Two vacuum chambers stand 70 mm apart, and a wafer on a robot blade passes between them through a 239 x 49 mm slit. Design the body that joins them and houses the gate. Datum: the slit's centre, midway between the chambers, y toward the robot.

The port side has M8 threads on 340 x 40 mm. The robot side has them on 340 x 140 mm, centred 35 mm lower. The gate is 260 x 70 x 28 mm and seals at y = −16. It backs off 3 mm, sinks 60 mm, and must come out downward with both chambers in place. Its drive bolts on 124 mm below the datum by six M6 screws at x = 0 and ±120, y = ±28, seals against the underside with an O-ring of 279 x 41 mm in its own flange, and presses the gate on with 4 kN. Either side may be at air pressure while the other is at high vacuum. We need 20 a year.

Twenty a year do not pay for a casting, and a weldment would put seams beside the seals, so the body is milled from 6061-T6 plate.

- **Pocket.** It opens toward the robot side, 270 x 136 mm, and stops at the seat plane. That leaves a 19 mm wall for the seat and 5 mm beside each end of the gate.
- **Way out.** A 270 x 32 mm slot in the underside lets the 28 mm gate leave downward once it is off its seat.
- **Ears.** Each face has 12 mm flanges reaching 185 mm from the centre. The 46 mm between them takes an M8 x 25 screw and its head, so each chamber is bolted on from between the ears.
- **Seals.** Both faces have grooves for 4 mm cord: 256 x 66 mm round the slit, and 286 x 154 mm round the pocket.

The slit's corners have a 6.5 mm radius for the cutter.

The part in CadQuery (millimetres):

```python
"""Slit valve body."""

import cadquery as cq

CLEAR = {3: 3.4, 4: 4.5, 5: 5.5, 6: 6.6, 8: 9, 10: 11, 12: 13.5}
GROOVE_DEPTH, GROOVE_WIDTH = 0.76, 1.3  # of the cord: 24% squeeze
SLIT_W, SLIT_H = 239, 49  # the 236 x 46 slit for 200 mm wafers, with room for its round corners
SLIT_R = 6.5
SLIT_VALVE_T = 70
SLIT_BODY_HALF, SLIT_EAR_HALF, SLIT_EAR_T, SLIT_BODY_TOP, SLIT_BODY_BOTTOM = 154, 185, 12, 55, -124
SLIT_POCKET, SLIT_POCKET_R, SLIT_POCKET_Z, BONNET_Z = (270, 136), 10.5, -31, -35
SEAT_Y = -16
SEAT_SCREWS, BONNET_SCREWS = (340, 40), (340, 140)
SEAT_SIDE_SEAL = (256, 66, 18, 4)
BONNET_SEAL = (286, 154, 18, 4)
GATE_SLOT, GATE_SLOT_TOP = (270, 32), -88  # the gate comes out downward on its drive, with the chambers in place
SLIT_DRIVE_TAP = 13
SLIT_DRIVE_SCREWS = [(x, y) for x in (-120, 0, 120) for y in (-28, 28)]


def pad(w, h, r, start, end, z=0):
    """A round-cornered block along Y, from start up to end."""
    return (
        cq.Workplane("XZ", origin=(0, end, z))
        .rect(w, h)
        .extrude(end - start)
        .edges("|Y")
        .fillet(r)
    )


def groove(seal, start, end, z=0):
    """An O-ring groove; the air presses the ring against its inner wall. seal: (width, height, corner radius, cord)."""
    w, h, r, cord = seal
    grow = (2 * GROOVE_WIDTH - 1) * cord
    outer = pad(w + grow, h + grow, r + grow / 2, start, end, z)
    inner = pad(w - cord, h - cord, r - cord / 2, start, end, z)
    return outer.cut(inner)


half = SLIT_VALVE_T / 2
height = SLIT_BODY_TOP - SLIT_BODY_BOTTOM
ear_y = half - SLIT_EAR_T / 2
bottom = cq.Workplane("XY", origin=(0, 0, SLIT_BODY_BOTTOM))

body = bottom.rect(2 * SLIT_BODY_HALF, SLIT_VALVE_T).extrude(height)
ears = (
    bottom.pushPoints([(0, -ear_y), (0, ear_y)])
    .rect(2 * SLIT_EAR_HALF, SLIT_EAR_T)
    .extrude(height)
)
gate_slot = (
    bottom.rect(*GATE_SLOT)
    .extrude(GATE_SLOT_TOP - SLIT_BODY_BOTTOM)
    .edges("|Z")
    .fillet(SLIT_R)
)
seat_holes = (
    cq.Workplane("XZ")
    .rect(*SEAT_SCREWS, forConstruction=True)
    .vertices()
    .circle(CLEAR[8] / 2)
    .extrude(half)
)
bonnet_holes = (
    cq.Workplane("XZ", origin=(0, half, BONNET_Z))
    .rect(*BONNET_SCREWS, forConstruction=True)
    .vertices()
    .circle(CLEAR[8] / 2)
    .extrude(half)
)
drive_holes = bottom.pushPoints(SLIT_DRIVE_SCREWS).circle(6 / 2).extrude(SLIT_DRIVE_TAP)

result = (
    body.union(ears)
    .cut(pad(*SLIT_POCKET, SLIT_POCKET_R, SEAT_Y, half, SLIT_POCKET_Z))
    .cut(gate_slot)
    .cut(pad(SLIT_W, SLIT_H, SLIT_R, -half, 0))
    .cut(groove(SEAT_SIDE_SEAL, -half, -half + GROOVE_DEPTH * SEAT_SIDE_SEAL[-1]))
    .cut(groove(BONNET_SEAL, half - GROOVE_DEPTH * BONNET_SEAL[-1], half, BONNET_Z))
    .cut(seat_holes)
    .cut(bonnet_holes)
    .cut(drive_holes)
)
```
